After use, a motor strips twelve disposable tips from a pipette by pushing this part down. Datum: the seated tips' rims, at the row's middle; millimetres.

- Tips: 9 pitch, rims Ø5.2 inside and Ø6.8 outside. Each grips with up to 16 N and lets go after about 0.57.
- The motor can spare 78 N for the tips, over 4 of travel.
- Cones inside the tips: Ø5.24 at the rims, Ø5.5 at z = 5.9, Ø7.2 at z = 7.4; up to 0.11 off centre.
- When tips are pushed on, the cones yield by 1. Then this part must catch the end tips' rims and pass on 20 N.
- Two rods, Ø2.5, drive it at ±(27, −5.4); their knurled ends are set hot into this part and lie at z = 5.6.
- Fixed stops at z = 11 hold it at x = ±9 and ±45, |y| = 3.4 to 9.1.
- Opening in the head: 109.4 × 18.
- Steam at 121 °C. 5,000 a year.

All twelve tips together would need 12 × 16 = 192 N, about 2.5 times what the motor can spare. So the nozzles have three lengths and meet the rims after 1, 1.5 and 2 mm, four tips at a time. Each group lies evenly about the middle, so the bar isn't tilted. The last group is still pushed for 2 mm. The 0.5 mm steps are slightly shorter than the 0.57 mm of grip, so groups overlap for a moment. The first gap of 1 mm also catches the outer rims when the cones have yielded.

The nozzles' 5.9 mm bores clear the cones by about 0.3 mm and press on the outer 0.45 mm of each rim.

The outer four tips bend the bar with 16 × (13.5 + 22.5) = 576 N mm between the rods. A trough 6.7 mm high, with walls of about 1.2 mm, takes this at roughly 24 N/mm² beside the nozzle holes. Cross walls brace it at the rods, which sit in bosses with 2.42 mm holes.

PPS-GF40 is stiff and bears steam. Moulding forms trough and nozzles together.

The model, in build123d:

```python
"""Ejector. Here z = 0 lies at the tips' lower ends, 50 under their rims."""

from build123d import *

DRAFT = 1
CHANNELS, PITCH = 12, 9  # one row of a 96-well plate
ROW = [(k - (CHANNELS - 1) / 2) * PITCH for k in range(CHANNELS)]
TIP_L = 50
EJECTOR_L, EJECTOR_HALF, EJECTOR_Z0, EJECTOR_Z1 = 109, 8.7, 54.3, 61
NOZZLE_GAPS = [1, 1, 1.5, 1.5, 2, 2, 2, 2, 1.5, 1.5, 1, 1]  # over the tips' rims: they are stripped four at a time, the outer ones first
ROD_D = 2.5
ROD_Z = 55.6
RODS = [(s * 3 * PITCH, -s * 5.4) for s in (1, -1)]
CUT = Mode.SUBTRACT


def revolved(*points, rounds=()):
    """A body of revolution about Z from (radius, height) corners; rounds are (corner's number, radius)."""
    with BuildPart() as body:
        with BuildSketch(Plane.XZ) as section:
            Polygon(*points, align=None)
            for corner, radius in rounds:
                fillet(section.vertices().sort_by_distance(points[corner])[0], radius)
        revolve(axis=Axis.Z)
    return body.part


def peg(start, end, d0, d1=None):
    """A round boss or hole from start to end, tapering from d0 to d1."""
    way = Vector(end) - Vector(start)
    plane = Plane(start, z_dir=way)
    return Solid.make_cone(d0 / 2, d1 / 2, way.length, plane) if d1 else Solid.make_cylinder(d0 / 2, way.length, plane)


with BuildPart() as ejector:
    with BuildSketch(Plane.XY.offset(EJECTOR_Z1)):
        RectangleRounded(EJECTOR_L, 2 * EJECTOR_HALF, 3)
    extrude(amount=EJECTOR_Z0 - EJECTOR_Z1, taper=DRAFT)
    chamfer(ejector.edges().group_by(Axis.Z)[0], 0.6)
    with BuildSketch(Plane.XY.offset(EJECTOR_Z1)):  # three wells, with a cross wall at each rod
        RectangleRounded(EJECTOR_L - 2, 2 * EJECTOR_HALF - 2.4, 2)
        with Locations([(x, 0) for x, y in RODS]):
            Rectangle(0.9, 2 * EJECTOR_HALF, mode=CUT)
    extrude(amount=ROD_Z - EJECTOR_Z1, taper=0.6, mode=CUT)
    for x, gap in zip(ROW, NOZZLE_GAPS):
        end = TIP_L + gap
        with Locations((x, 0)):
            add(revolved((0, end), (3.6, end), (3.85, end + 0.7), (3.9, EJECTOR_Z0 - 1.2), (4.35, EJECTOR_Z0), (4.35, EJECTOR_Z0 + 0.8), (0, EJECTOR_Z0 + 0.8)))
            add(revolved((0, end), (2.95, end), (3, EJECTOR_Z0), (3.2, ROD_Z), (0, ROD_Z)), mode=CUT)
    for x, y in RODS:
        add(peg((x, y, ROD_Z), (x, y, EJECTOR_Z1), 5.4, 5.2))
        add(peg((x, y, ROD_Z), (x, y, EJECTOR_Z1), ROD_D - 0.08), mode=CUT)

result = ejector.part
```
